- Left-hand strut of a knee brace's lower-leg frame; 20 a year, used indoors.
- Datum: knee axis on the inner face; y back, z up, in mm.
- The inner face must step 8 mm toward the leg between z −128 and −194.
- Two 3 mm cross bands meet its front at y −24: z −117 to −77, and −282 to −256.
- Knee bolt, 6.5 neck, at (0, 0). M5 studs: stop post (−6.0, −28.4), spring (0, −109.7), arm pivot (−10, −222). M3 plug screws at (−10, −248) and (−10, −286).
- The arm's 8.5 mm stop head moves behind its pivot at 18 mm radius, from 11 to 41 degrees below level. This part stops it at both ends.
- 38 mm straps at z −90 and −264, with a spare place at −161. Cables are tied at z −66 and −143.
- Loads, if this side takes it all: 16 N m in its plane; 1,220 N from the stop head.

The plate must bend, weld to its bands and carry 16 N m edgewise. I take 3 mm 5052-H32, laser cut and joggled by two shallow bends of 4 mm inner radius. Under that moment a strut 28 mm wide sees about 58 MPa at most, where the spare strap slot and a tie hole lie side by side.

Short tabs reach forward to y −24 only where the bands meet it. Strap slots are 42 × 4 mm. At the calf the slot sits further back, so the rear edge swells to y 17 and keeps 5 mm of metal behind it; the ankle slot also has 5 mm.

The arm's stop is an arc slot 9.2 mm wide, which guides the 8.5 mm head freely and whose ends do the stopping. It runs close to the rear edge, so an ear 18 mm wide follows it and leaves 4.4 mm all round. Two 3.5 mm holes near the front edge take the cable ties.

The part in OpenSCAD (millimetres):

```openscad
// Shin plate. From the knee axis x runs back and y up (the brief's y and z); z = 0 is its inner face at the knee, and z runs outward from the leg.

$fn = 96;
eps = 0.1;

SHEET = 3;  // frames and arms
BEND_R = 4;
SLOT_L = 42;  // for 38 webbing
SLOT_W = 4;
M3 = 3;
M5 = 5;
CAP_HEAD_D = 8.5;  // ISO 4762 M5
CORNER_R = 3;
THIGH_ARM_OUT = 58;
SHIN_ARM_IN = 39;
SHIN_ARM_OUT = 69;
THIGH_PIVOT = [-44, 180];  // y, z of the tension arms' pivots
SHIN_PIVOT = [-10, -222];
THIGH_IN = 67;  // inner half width at the knee axis
FLARE = 5;  // lean of each side
THIGH_ANCHOR = [0, 66];
SHIN_IN = 60;  // inner half widths above and below the joggle
ANKLE_IN = 52;
JOGGLE_Z = [-128, -194];
SHIN_ROLL_Y = -24;
SHIN_FRONT = -18;
SHIN_REAR = 10;
SHIN_END = -292;
CALF_BAND = [-117, -77];
ANKLE_BAND = [-282, -256];
SHIN_WINDOW_R = 5;
CALF_SLOT = [10, -90];  // y, z
SPARE_SLOT = [3, -161];
ANKLE_SLOT = [3, -264];
CALF_EAR_Y = 17;
CALF_EAR_L = 58;
BOLT_NECK_D = 6.5;
STOP_R = 29;
STOP_ANGLE = -102;
THIGH_TAIL_R = 22;
THIGH_TAIL_ANGLE = -40;
SHIN_TAIL_R = 18;
SHIN_TAIL_ANGLE = 10;
TAIL_SLOT_W = 9.2;  // the stop screw's slot
TAIL_EAR_W = 18;  // the plate round it
ARM_BALL = [8, 16, 8, 5, 13];  // GE 8, which takes up the flare and the frames' errors
ARM_GAP = 3;  // the arm's distance from its plate
POST_H = 14;
SHIN_ANCHOR_Y = 0;
PLUG_EAR_PITCH = 38;
PLUG_AT = [-10, -267];
LOOM_TIES_Z = [-66, -143];
TIE_HOLE = 3.5;
TIE_HOLE_Y = -13.5;

function polar(radius, angle) = radius * [cos(angle), sin(angle)];

function arc(centre, radius, start, end, steps = 4) =
    [for (i = [0:steps]) centre + polar(radius, start + (end - start) * i / steps)];

// A place on the side of the thigh frame, out from its inner face.
function on_side(u, v, out = 0) =
    [THIGH_IN + v * sin(FLARE) + out * cos(FLARE), u, v * cos(FLARE) - out * sin(FLARE)];

SIDES = [1, -1];
SHIN_OUT = SHIN_IN + SHEET;
ANKLE_OUT = ANKLE_IN + SHEET;
JOGGLE = atan2(SHIN_IN - ANKLE_IN, JOGGLE_Z[0] - JOGGLE_Z[1]);
STOP = polar(STOP_R, STOP_ANGLE);
BALL_OUT = SHEET + ARM_BALL[2] / 2;  // from a plate's inner face to the middle of its arm's ball
PIVOT_ON_PLATE = [THIGH_PIVOT[0], (THIGH_PIVOT[1] + BALL_OUT * sin(FLARE)) / cos(FLARE)];
THIGH_ARM_X = on_side(PIVOT_ON_PLATE[0], PIVOT_ON_PLATE[1], BALL_OUT)[0] - ARM_BALL[2] / 2 + ARM_GAP;
SHIN_ARM_X = ANKLE_OUT + ARM_GAP;

// The springs' hooks on the arms' tails, with the arms out.
thigh_tail = THIGH_PIVOT + polar(THIGH_TAIL_R, THIGH_TAIL_ANGLE + 90 - THIGH_ARM_OUT);
THIGH_HOOK = [THIGH_ARM_X + SHEET + POST_H, thigh_tail[0], thigh_tail[1]];
shin_tail = SHIN_PIVOT + polar(SHIN_TAIL_R, SHIN_TAIL_ANGLE + SHIN_ARM_OUT - 90);
SHIN_HOOK = [SHIN_ARM_X + SHEET + POST_H, shin_tail[0], shin_tail[1]];

SPRING_SPAN = norm(THIGH_HOOK - on_side(THIGH_ANCHOR[0], THIGH_ANCHOR[1], SHEET + POST_H));
SHIN_ANCHOR = [
    SHIN_ANCHOR_Y,
    SHIN_HOOK[2] + sqrt(pow(SPRING_SPAN, 2) - pow(SHIN_HOOK[1] - SHIN_ANCHOR_Y, 2)
                        - pow(SHIN_HOOK[0] - SHIN_OUT - POST_H, 2))
];

PLUG_SCREWS = [for (side = SIDES) PLUG_AT + [0, side * PLUG_EAR_PITCH / 2]];
SHIN_PLATE_HOLES = [
    [[0, 0], BOLT_NECK_D],
    for (at = [STOP, SHIN_ANCHOR, SHIN_PIVOT]) [at, M5],
    for (at = PLUG_SCREWS) [at, M3]
];

// An arc about an arm's pivot, along which the head of its stop screw swings from start; the slot's ends stop the arm.
module tail_slot(radius, start, swing, width) {
    short = (TAIL_SLOT_W - CAP_HEAD_D) / 2 / radius * 180 / PI;
    first = start + short;
    last = start + swing - short;
    polygon(concat(
        arc([0, 0], radius + width / 2, first, last, 24),
        arc([0, 0], radius - width / 2, last, first, 24)
    ));
    for (angle = [first, last])
        rotate(angle) translate([radius, 0]) circle(d = width);
}

module shin_tail_slot(width) {
    translate(SHIN_PIVOT)
        tail_slot(SHIN_TAIL_R, SHIN_TAIL_ANGLE + SHIN_ARM_IN - 90, SHIN_ARM_OUT - SHIN_ARM_IN, width);
}

module web_slot() {
    hull()
        for (side = SIDES)
            translate([0, side * (SLOT_L - SLOT_W) / 2]) circle(d = SLOT_W);
}

module fillet_inner(r) {
    offset(r = -r) offset(delta = r) children();
}

module side_strip() {
    hull() {
        translate([(SHIN_REAR + SHIN_FRONT) / 2, 0]) circle(d = SHIN_REAR - SHIN_FRONT);
        for (x = [SHIN_FRONT + CORNER_R, SHIN_REAR - CORNER_R])
            translate([x, SHIN_END + CORNER_R]) circle(CORNER_R);
    }
}

module calf_ear() {
    step = CALF_EAR_Y - SHIN_REAR;
    ear = CALF_EAR_L / 2;
    translate([SHIN_REAR, CALF_SLOT[1]])
        polygon([
            [-eps, -ear - step], [0, -ear - step], [step, -ear + step],
            [step, ear - step], [0, ear + step], [-eps, ear + step]
        ]);
}

module shin_plate_outline() {
    difference() {
        union() {
            fillet_inner(CORNER_R) {
                fillet_inner(SHIN_WINDOW_R) {
                    side_strip();
                    for (band = [CALF_BAND, ANKLE_BAND])
                        translate([SHIN_ROLL_Y, band[0]])
                            square([SHIN_FRONT - SHIN_ROLL_Y + eps, band[1] - band[0]]);
                }
                shin_tail_slot(TAIL_EAR_W);
            }
            calf_ear();
        }
        for (at = [CALF_SLOT, SPARE_SLOT, ANKLE_SLOT])
            translate(at) web_slot();
        for (z = LOOM_TIES_Z)
            translate([TIE_HOLE_Y, z]) circle(d = TIE_HOLE);
        shin_tail_slot(TAIL_SLOT_W);
        for (hole = SHIN_PLATE_HOLES)
            translate(hole[0]) circle(d = hole[1]);
    }
}

// The joggled sheet, seen along the knee axis.
module section() {
    drop = ANKLE_IN - SHIN_IN;
    outer_r = BEND_R + SHEET;
    upper = [JOGGLE_Z[0] + BEND_R * tan(JOGGLE / 2), -BEND_R];
    lower = [JOGGLE_Z[1] - outer_r * tan(JOGGLE / 2), drop + outer_r];
    polygon(concat(
        [[SHIN_IN, SHEET]],
        arc(upper, outer_r, 90, 90 + JOGGLE),
        arc(lower, BEND_R, 270 + JOGGLE, 270),
        [[2 * SHIN_END, drop + SHEET], [2 * SHIN_END, drop]],
        arc(lower, outer_r, 270, 270 + JOGGLE),
        arc(upper, BEND_R, 90 + JOGGLE, 90),
        [[SHIN_IN, 0]]
    ));
}

intersection() {
    rotate([90, 0, 90]) linear_extrude(2 * SHIN_IN, center = true) section();
    linear_extrude(2 * SHIN_IN, center = true) shin_plate_outline();
}
```
